Where the piston rod leaves an air gripper's cylinder, one part must guide it, seal it, seat the return springs and stop the piston. Heights are from the cylinder's flat roof, 39.5 mm in diameter.

- Above the roof: an 18 mm hole through a wall 7.8 mm thick.
- Rod: 11.96 mm, chromed, sliding 30 mm. It alone guides the piston, whose far edge lies up to 72 mm below the roof.
- Springs push up with 130 to 240 N. The outer is 38 mm over 2.8 mm wire and ends 1.2 mm below the roof. The inner is 31 mm over 2.2 mm wire and ends at 2.4 mm.
- The piston's 22 mm rubber buffer must meet a face 18 mm below the roof, with up to 0.8 kN.
- Seals: U-ring 12 × 18 × 4, replaceable; O-ring 15 × 1.5. Air at 8 bar.
- 1,000 a year.

Since the rod slides in this part and nothing else steadies the piston, it is phosphor bronze with a long bore: 19.8 mm of bearing at 0.04 mm clearance. It is turned, with spigot and bore in one chucking so that they run true.

No fastening is needed. The spigot, 17.94 mm, slips into the wall, and springs and air press the 38 mm flange against the roof. The O-ring groove of 15.6 mm squeezes its cord from 1.5 to 1.2 mm.

Below the flange two steps, 32.1 and 26.3 mm in diameter, centre the springs inside their coils. A 24 mm hub runs on to the 18 mm depth and gives the buffer its face.

The U-ring sits in the hub's open end behind a 16.5 mm lip. It snaps in and can be hooked out once the rod is withdrawn, so the bush stays in one piece.

The part in CadQuery (millimetres):

```python
"""Rod bush. The flange's seating face is z = 0. The springs bear under the flange, and the hub stops the piston when the jaws are open."""

import cadquery as cq

EDGE = 0.3                      # broken edges and small lead-ins
LEAD = 0.5                      # larger lead-ins
GLAND_D = 18
ROD_FIT = 12
BUSH_D, BUSH_L, BUSH_FLANGE_D, BUSH_FLANGE_T, BUSH_DROP = GLAND_D - 0.06, 7.5, 38, 1.2, 18
BUSH_GROOVE_D = 15.6
BUSH_RING_Z = 4
ROD_SEAL_D = 18
ROD_SEAL_GROOVE_W = 4.5
BUSH_LIP_D, BUSH_LIP_T = 16.5, 1.2              # the rod seal snaps in behind this lip, and can be hooked out
RING_GROOVE_W = 2                               # for every O-ring
HUB_D = 24
OUTER_PILOT_D, OUTER_PILOT_H, INNER_PILOT_D, INNER_PILOT_H = 32.1, 1.2, 26.3, 2.5   # on piston and rod bush alike
ROD_SEAL_TOP = BUSH_LIP_T + ROD_SEAL_GROOVE_W - BUSH_DROP


def section(*points):
    """Half the section of a round piece, from (diameter, z) corners."""
    return cq.Workplane("XZ").polyline([(d / 2, z) for d, z in points]).close()


def groove(body, root, middle, width):
    """Cuts an outside groove round the z axis."""
    low, high = middle - width / 2, middle + width / 2
    ring = section((root, low), (2 * root, low), (2 * root, high), (root, high))
    return body.cut(ring.revolve(360, (0, 0, 0), (0, 1, 0)))


def spring_seats(rim_d, length):
    """Corners of the seats and pilots of both springs, from the outer one's seat at 0 to the end of the hub."""
    step = OUTER_PILOT_H + INNER_PILOT_H
    return [(rim_d, 0), (OUTER_PILOT_D, 0), (OUTER_PILOT_D, OUTER_PILOT_H - EDGE), (OUTER_PILOT_D - 2 * EDGE, OUTER_PILOT_H),
            (INNER_PILOT_D, OUTER_PILOT_H), (INNER_PILOT_D, step - LEAD), (INNER_PILOT_D - 2 * LEAD, step), (HUB_D, step),
            (HUB_D, length - EDGE), (HUB_D - 2 * EDGE, length)]


lip = BUSH_LIP_T - BUSH_DROP
bush = section(
    *[(d, -BUSH_FLANGE_T - z) for d, z in spring_seats(BUSH_FLANGE_D, BUSH_DROP - BUSH_FLANGE_T)],
    (BUSH_LIP_D + 2 * EDGE, -BUSH_DROP), (BUSH_LIP_D, EDGE - BUSH_DROP), (BUSH_LIP_D, lip), (ROD_SEAL_D, lip), (ROD_SEAL_D, ROD_SEAL_TOP),
    (ROD_FIT, ROD_SEAL_TOP), (ROD_FIT, BUSH_L - EDGE), (ROD_FIT + 2 * EDGE, BUSH_L),
    (BUSH_D - 2 * LEAD, BUSH_L), (BUSH_D, BUSH_L - LEAD), (BUSH_D, 0), (BUSH_FLANGE_D, 0),
).revolve(360, (0, 0, 0), (0, 1, 0))

result = groove(bush, BUSH_GROOVE_D, BUSH_RING_Z, RING_GROOVE_W)
```
